Ten of these hooks hold a 50 kg woven sack by its top cloth. They stand in a row of five on each of two stainless shafts, 25 mm in diameter, in cross holes of 12 mm that go right through. The shaft swings each hook from straight down, into the sack, to about 11 degrees above level, under the cloth.

Take the shaft's axis as datum. With the hook swung in, a flat plate lies 25 mm above the axis. The opposite shaft is 330 mm away and carries the same row. The hook should enter at least 60 mm deep.

In normal work each carries 50 N, and 70 N in a hard stop. If the jaw stalls on something solid, one hook may see the shaft's full torque of 125 N m. Abrasive clay, fertiliser salts. 1,500 a year.

The stall decides, not the sack. Caught at its tip, 90.5 mm from the axis, the hook sees 125 / 0.0905 = 1.4 kN. That bends it at the shaft's surface, 78 mm further in, with 108 N m. Behind the point, the 12 mm spigot is the weakest section, at 108,000 / 170 = 635 MPa. Soft stainless would stay bent. Hardened 420, which yields at about 1,400 MPa, carries it on a smooth section, resists abrasion, and rusts less than plain steel.

The corner between spigot and shoulder is no smooth section, though. With only the 0.2 mm radius that a grinding wheel leaves, the stress there would be about 2.4 times as high, some 1,500 MPa, and a stall might crack the hook. So the corner has a radius of 0.5 mm, dressed onto the wheel, which holds the stress to about 1.95 times, some 1,240 MPa. The shaft's designer is asked for a chamfer of 0.6 mm at the mouth of each hole, to clear this radius and let the shoulder seat.

It is turned from bar: 14 mm thick and 78 mm long outside the shaft, the last 22 mm tapering to a 1 mm tip that parts the weave. Swung in, its upper side stays about 5 mm under the plate. Opposite rows keep about 150 mm apart.

The spigot is 24 mm long, just short of the shaft's far side. It is ground after hardening, 0.04 mm over its hole, and pressed in, with no screw to work loose in a sack. A stall at the very tip will blunt it.

The part in build123d (millimetres):

```python
"""Tine. Its shoulder lies on z = 0, at the shaft's surface, 12.5 mm from the shaft's axis; the point is toward +z."""

from functools import cache
from build123d import *

PRESS_FIT = 0.04  # what a pressed bush or pin is larger than its reamed hole
LEAD_IN = 0.5
TINE_D = 14
TINE_L = 78
TINE_POINT = 22
TINE_TIP = 1
TINE_SPIGOT = (12, 24)
TINE_CORNER_R = 0.5  # between spigot and shoulder; the shaft's hole needs a chamfer of 0.6 to clear it


def outline(*corners):
    with BuildSketch() as sketch:
        with BuildLine():
            Polyline(*corners, close=True)
        make_face()
    return sketch.sketch


def turned(profile):
    """Revolves a list of (radius, z) about z."""
    revolve(Plane.XZ * outline(*profile), Axis.Z)


def tine_profile(stock=0):
    """Its spigot is ground after hardening, and pressed into the shaft."""
    r, spigot = TINE_D / 2, (TINE_SPIGOT[0] + PRESS_FIT) / 2 + stock
    return [(0, -TINE_SPIGOT[1]), (spigot - LEAD_IN, -TINE_SPIGOT[1]), (spigot, LEAD_IN - TINE_SPIGOT[1]), (spigot, 0), (r, 0), (r, TINE_L - TINE_POINT),
            (TINE_TIP / 2, TINE_L), (0, TINE_L)]


@cache
def make_tine():
    with BuildPart() as tine:
        turned(tine_profile())
        fillet(tine.edges().filter_by(GeomType.CIRCLE).sort_by_distance((TINE_SPIGOT[0] / 2, 0, 0))[0], TINE_CORNER_R)
    return tine.part


result = make_tine()
```
